Fitters identify a motor by the plate on its side, which has to stay readable for the motor's life. It goes on a flat of the aluminium housing, 69 mm high between its rounded edges and 164 mm long, centred 52.5 mm behind the mounting face and at shaft height. The housing is sealed and must not be pierced, it may reach 100 °C, and it is hosed and wiped down. The plate may stand up to 1 mm proud of the flat; 5,000 are needed a year.

With no holes allowed in the housing, the plate has to be bonded. That favours aluminium: it grows with the aluminium body, so heating to 100 °C does not shear the glue as a steel plate would.

It is blanked from 0.5 mm 5052 strip, which is thin enough to lie flat on the housing and stays within the 1 mm allowed, and then painted dark grey. A plate with paint alone would identify nothing, so before it is bonded, the motor's type, serial number and ratings are lasered through the paint to the bare aluminium, in characters at least 2 mm high, which hosing and wiping do not take off as they would a printed ink. At 3 mm a line, 13 lines take up 39 of the plate's 43 mm. At 77 by 43 mm it leaves 13 mm of flat above and below, so it needs no exact placing. The corners have a 1 mm radius, because a sharp corner is where a cloth catches and a bonded plate starts to lift.

The model, in build123d:

```python
"""Rating plate, drawn flat about its own middle: x along the shaft, glued back at z = 0, z out from the housing."""

from build123d import *

LABEL_L = 77
LABEL_H = 43
LABEL_T = 0.5


def both_sides(half):
    """A closed outline from its half on the plus side of y."""
    return [(x, -y, *r) for x, y, *r in half] + half[::-1]


def outline(points, plane=Plane.XY):
    """A sketch through (x, y) or (x, y, corner radius) points."""
    corners = [p[:2] for p in points]
    if sum(a[0] * b[1] - a[1] * b[0] for a, b in zip(corners, corners[1:] + corners[:1])) < 0:
        corners.reverse()
    with BuildSketch(plane) as sketch:
        Polygon(*corners, align=None)
        for x, y, radius in (p for p in points if len(p) == 3):
            fillet(sketch.vertices().sort_by_distance((x, y, 0))[0], radius)
    return sketch.sketch


LABEL = both_sides([(-LABEL_L / 2, LABEL_H / 2, 1), (LABEL_L / 2, LABEL_H / 2, 1)])

with BuildPart() as plate:
    extrude(outline(LABEL), LABEL_T)  # the motor's data is lasered through the paint only, and is not drawn

result = plate.part
```
